This shaft carries a servo motor's rotor at up to 9,000 rpm and 1.8 N m, and its front end, 9 k6 × 20 mm, takes 90 N sideways and 50 N lengthwise from the customer's machine; 10,000 are needed a year. With x = 0 at the flange face and rearward negative, it runs in a seal whose lips bear on an 11 mm track between -2 and -7.5, a 12 mm bore bearing from -10.5 to -18.5 and an 8 mm bore bearing from -91 to -98, and carries a 35 mm long laminated core of 12 mm bore from -34 to -69, which is pressed on from behind. The front bearing is already in the housing when the shaft enters it from the rear, and an encoder screws into the tail at -103 with an M4 thread 6 mm long behind a 1:3 taper, 5.5 mm at its large end and 3.6 mm long. The large end seats at -102.2, and a plain 5.5 mm length of 1.4 mm parts it from the encoder's 8 mm hub.

The diameters must step down both ways from the middle, since the core goes on from behind and the front end passes through its bearing. A 15 mm collar between -18.5 and -34 gives both a shoulder. Behind the core an 11 mm neck lets it slide freely until its 12.03 mm seat.

42CrMo4 is turned from bar, induction hardened to 55 HRC under the seal lip, and ground between centres. The weakest loaded section is the 8.6 mm relief at the flange face: 90 N × 20 mm / 62 mm³ = 29 MPa in bending, with 14 MPa of shear from 1.8 N m.

A groove 11.5 mm across, ahead of the front bearing, takes a circlip that holds the shaft against thrust. The front centre hole has an M3 thread.

In the tail a 60 degree centre, 0.8 mm deep, lies ahead of the encoder's taper. It carries the shaft in grinding and leads the encoder's stub in. The taper is ground last, running on the finished journals.

The model, in OpenSCAD:

```openscad
// Shaft.

$fn = 96;
eps = 0.01;

LEAD = 0.4;  // lead-in chamfers
RELIEF_W = 0.7;  // undercuts at shoulders
RELIEF_DEEP = 0.2;
PRESS = 0.03;  // interference of press fits
PITCH = [[2.5, 0.45], [3, 0.5], [4, 0.7]];
SEAL_D = 11;
SEAL_X = -7.5;
FRONT_BEARING = [12, 28, 8, 17.1];  // 6001: bore, outside, width, inner ring
FRONT_BEARING_X = -10.5;
REAR_BEARING = [8, 22, 7, 12.5];  // 608
REAR_BEARING_X = -91;
FRONT_SHOULDER_X = FRONT_BEARING_X - FRONT_BEARING[2];
TIP_D = 9;
TIP_X = 20;
TIP_CHAMFER = 0.6;
TIP_THREAD = 3;
TIP_THREAD_DEEP = 9;
K5 = 0.008;  // interference of the bearing seats
SHAFT_COLLAR_D = 15;
CORE_SEAT_D = 12;
SHAFT_NECK_D = 11;
TAIL_X = -103;
SHAFT_CLIP_D = 11.5;
SHAFT_CLIP_SLOT = 1.1;
TAPER_D = 5.5;  // encoder seat, taper 1:3
TAPER_L = 3.6;
STUB_THREAD = 4;
STUB_L = 6;
TAIL_CENTRE = 0.8;  // depth of the 60 degree centre that lies ahead of that taper and leads into it
STACK_X = -34;
SHEET = 0.35;
SHEETS = 100;
STACK = SHEET * SHEETS;

function reversed(list) = [for (i = [len(list) - 1 : -1 : 0]) list[i]];

// An open profile, closed along the axis.
function filled(profile) =
    concat([[profile[0][0], 0]], profile, [[profile[len(profile) - 1][0], 0]]);

function drilled_depth(size, deep) = deep + 3 * lookup(size, PITCH);

// The half section of a closed profile of [place along the axis, diameter].
module section(profile) {
    polygon([for (p = profile) [p[1] / 2, p[0]]]);
}

// The half section of a blind tapped hole from 0 downward: thread, tap drill and drill point.
module tapped_hole(size, deep) {
    core = size - lookup(size, PITCH);
    end = drilled_depth(size, deep);
    section([[eps, 0], [eps, size], [-deep, size], [-deep, core], [-end, core], [-end - 0.3 * core, 0]]);
}

JOURNAL_D = FRONT_BEARING[0] + K5;
TAIL_D = REAR_BEARING[0] + K5;
CORE_FIT_D = CORE_SEAT_D + PRESS;
SHAFT_FRONT = [
    [TIP_X, TIP_D - 2 * TIP_CHAMFER],
    [TIP_X - TIP_CHAMFER, TIP_D],
    [0, TIP_D],
    [0, SEAL_D - 1],
    [-1.3, SEAL_D],
    [SEAL_X - 0.2, SEAL_D],
    [SEAL_X - 1, JOURNAL_D],
    [FRONT_SHOULDER_X, JOURNAL_D],
    [FRONT_SHOULDER_X, SHAFT_COLLAR_D - 2 * LEAD],
    [FRONT_SHOULDER_X - LEAD, SHAFT_COLLAR_D],
];
SHAFT_REAR = [
    [TAIL_X, TAIL_D - 2 * LEAD],
    [TAIL_X + LEAD, TAIL_D],
    [REAR_BEARING_X, TAIL_D],
    [REAR_BEARING_X, SHAFT_NECK_D - 2 * LEAD],
    [REAR_BEARING_X + LEAD, SHAFT_NECK_D],
    [STACK_X - STACK - 3, SHAFT_NECK_D],
    [STACK_X - STACK - 1, CORE_FIT_D],
    [STACK_X, CORE_FIT_D],
    [STACK_X, SHAFT_COLLAR_D - 2 * LEAD],
    [STACK_X + LEAD, SHAFT_COLLAR_D],
];
SHAFT_GROOVES = [  // shoulder, width forward of it, diameter
    [FRONT_BEARING_X, SHAFT_CLIP_SLOT, SHAFT_CLIP_D],
    [0, RELIEF_W, TIP_D - 2 * RELIEF_DEEP],
    [FRONT_SHOULDER_X, RELIEF_W, JOURNAL_D - 2 * RELIEF_DEEP],
    [STACK_X, -RELIEF_W, CORE_FIT_D - 2 * RELIEF_DEEP],
    [REAR_BEARING_X, -RELIEF_W, TAIL_D - 2 * RELIEF_DEEP],
];
TAPER = [
    [TAIL_X + TAIL_CENTRE, TAPER_D],
    [TAIL_X + TAIL_CENTRE + TAPER_L, TAPER_D - TAPER_L / 3],
];
TIP_SINK = 5.3;
TAIL_SINK = TAPER_D + 2 * TAIL_CENTRE * tan(30);
STUB_DEEP = TAIL_CENTRE + TAPER_L + STUB_L + 1.5;

module groove(x, width, d) {
    section([[x, d], [x, 2 * SHAFT_COLLAR_D], [x + width, 2 * SHAFT_COLLAR_D], [x + width, d]]);
}

module shaft() {
    rotate([0, 90, 0])
        rotate_extrude()
            difference() {
                section(filled(concat(SHAFT_FRONT, reversed(SHAFT_REAR))));

                for (g = SHAFT_GROOVES)
                    groove(g[0], g[1], g[2]);

                // tip: thread and centre
                translate([0, TIP_X])
                    tapped_hole(TIP_THREAD, TIP_THREAD_DEEP);
                section([
                    [TIP_X + eps, 0],
                    [TIP_X + eps, TIP_SINK],
                    [TIP_X, TIP_SINK],
                    [TIP_X - TIP_SINK / 2 / tan(30), 0],
                ]);

                // tail: centre, encoder seat and thread
                section(filled(concat([[TAIL_X - eps, TAIL_SINK], [TAIL_X, TAIL_SINK]], TAPER)));
                translate([0, TAIL_X])
                    mirror([0, 1])
                        tapped_hole(STUB_THREAD, STUB_DEEP);
            }
}

shaft();
```
